A mobile robot has four thin ABS skirts round its chassis plate, and each hangs on two of these brackets. The outside of the skirt must stay unbroken, and the skirt must come off with a screwdriver or key from below.

Measure from the skirt's inner face. The plate's edge is 35.5 mm in, and an M5 thread in its flat underside is 55 mm in. The skirt's inner face runs down about 100 mm from the level of that underside. On each long side a drive wheel stands under the plate's edge, and its tyre comes within 34.5 mm of the nearer bracket's centre line.

A foot or hand truck can push a skirt up or down with 200 N, at any place along its lower edge. On the end skirts that edge runs 64 mm past a bracket's centre line, and the two brackets stand 72 mm apart, so count on 200 x (64 + 72) / 72 = 380 N up or down at one bracket. Indoor use. Yearly need: 3,200.

An unbroken skirt face rules out screws through it, so the bracket is bonded to the skirt and screwed to the plate. It is an angle of 5 mm 5052 aluminium, laser-cut, bent once and left bare for the adhesive.

The upright leg is 40 mm high and 50 mm wide. Below the bend's round it has 29 x 50 = 1,450 mm² of flat, so 380 N loads the bond with under 0.3 MPa. Half the width is 25 mm, which leaves 9.5 mm to the tyre.

The foot is 65 mm long, with a 5.5 mm hole 55 mm from the skirt. Pushed down, it bends most at that hole: 380 x 55 / ((50 - 5.5) x 5² / 6) = 113 MPa. 5052-H32 is sure to stand only 160 MPa before it yields, so 4 mm sheet, with 176 MPa at the hole, would be too thin. One plain hole and one bend keep it cheap at this number.

The model, in build123d:

```python
"""Skirt bracket. y points up from the plate's underside, z outward from the skirt's inner face."""

import math
from build123d import *

TAB_W, TAB_H, TAB_L, TAB_T, TAB_SCREW = 50, 40, 65, 5, 55  # bonded skirt brackets
CLEAR = {3: 3.4, 4: 4.5, 5: 5.5, 6: 6.6, 8: 9, 10: 11, 12: 12.5, 16: 16.2}


def bend_radius(t):
    return t if t < 3 else t + 1


def folded(plane, t, *corners):
    """Section of a sheet that is bent square at the corners of its middle line."""
    line = [Vector(*c) for c in corners]
    ways = [(b - a).normalized() for a, b in zip(line, line[1:])]
    across = [Vector(-w.Y, w.X) * (t / 2) for w in ways]
    shifts = [across[0], *(a + b for a, b in zip(across, across[1:])), across[-1]]
    face = Face(Wire.make_polygon([p + s for p, s in zip(line, shifts)] + [p - s for p, s in zip(line, shifts)][::-1]))
    for k in range(1, len(line) - 1):
        inward = shifts[k] * math.copysign(1, ways[k - 1].cross(ways[k]).Z)
        for corner, radius in ((line[k] + inward, bend_radius(t)), (line[k] - inward, bend_radius(t) + t)):
            face = face.fillet_2d(radius, [face.vertices().sort_by_distance(corner)[0]])
    return plane * face


def drill(d, spots=((0, 0),), plane=Plane.XY, depth=None):
    """Holes square to a plane; right through, if no depth is given."""
    with Locations(plane), Locations(*spots):
        Hole(d / 2, depth)


with BuildPart() as bracket:
    extrude(folded(Plane.YZ, TAB_T, (-TAB_H, -TAB_T / 2), (-TAB_T / 2, -TAB_T / 2), (-TAB_T / 2, -TAB_L)), TAB_W / 2, both=True)
    drill(CLEAR[5], [(0, -TAB_SCREW)], Plane.XZ)

result = bracket.part
```
